A laser altimeter has to hang under one motor of a crop drone, looking straight down. Design what holds it.

Above is the flat underside of a nylon cover. Four M3 screws come up through it at radius 34 mm from the motor axis, spaced 90 degrees apart; they also hold the cover. The altimeter is a ball 46 mm across with a flat top, weighing 45 g. It has one M4 thread, 8 mm deep, in the middle of that top. The top must sit 25 mm below the cover, on the motor axis.

The sensor's lead comes down beside the bracket, midway between two of the screws, 38 mm from the axis, so keep that place open. Expect rotor vibration, sun and dew, from -15 to 50 °C. Twenty a year are enough.

The load is only 45 g, so stiffness and access to the screws decide the shape. I print it in PETG, which stands the damp and needs no tooling for twenty pieces.

Two crossed bars, 10 mm wide and 5 mm thick, reach the four screws and leave the quarters between them open for the lead. A stem 16 mm across drops from the crossing to the sensor's flat top, 25 mm below the cover.

One M4 screw holds the sensor from above. It goes down an 8.5 mm well in the stem and seats on a 4 mm floor, so a 10 mm screw enters the sensor by 6 mm of its 8. The screw must therefore go in before the bracket is mounted.

The part prints with its cross on the bed. Only the screw's seat needs a support.

CAD program (OpenSCAD, mm):

```openscad
// Sensor bracket.

$fn = 96;

// clearance holes for metric screws
CLEAR_M3 = 3.4;
CLEAR_M4 = 4.5;
MOUNT_BOTTOM = -18;
COVER_SCREW_R = 34;
COVER_ANGLES = [45, 135, 225, 315];
COVER_DEPTH = 8;
SENSOR_Z = -72;
SENSOR_TOP = 21;
STEM_D = 16;
SPIDER_T = 5;

depth = MOUNT_BOTTOM - COVER_DEPTH - SENSOR_Z - SENSOR_TOP;
eps = 0.01;

module slot(length, width) {
    hull()
        for (x = [-length / 2, length / 2])
            translate([x, 0])
                circle(d = width);
}

module spider() {
    translate([0, 0, -SPIDER_T])
        linear_extrude(SPIDER_T) {
            for (a = [COVER_ANGLES[0], COVER_ANGLES[1]])
                rotate(a)
                    slot(2 * COVER_SCREW_R, 10);
            circle(STEM_D / 2 + 4);
        }
}

difference() {
    union() {
        spider();
        translate([0, 0, -depth])
            cylinder(d = STEM_D, h = depth);
    }

    // room for the screw head, over a 4 mm floor
    translate([0, 0, -depth + 4])
        cylinder(r = CLEAR_M4 / 2 + 2, h = depth);
    translate([0, 0, -depth - eps])
        cylinder(d = CLEAR_M4, h = depth + 2 * eps);

    // cover screws
    for (a = COVER_ANGLES)
        rotate(a)
            translate([COVER_SCREW_R, 0, -SPIDER_T - eps])
                cylinder(d = CLEAR_M3, h = SPIDER_T + 2 * eps);
}
```
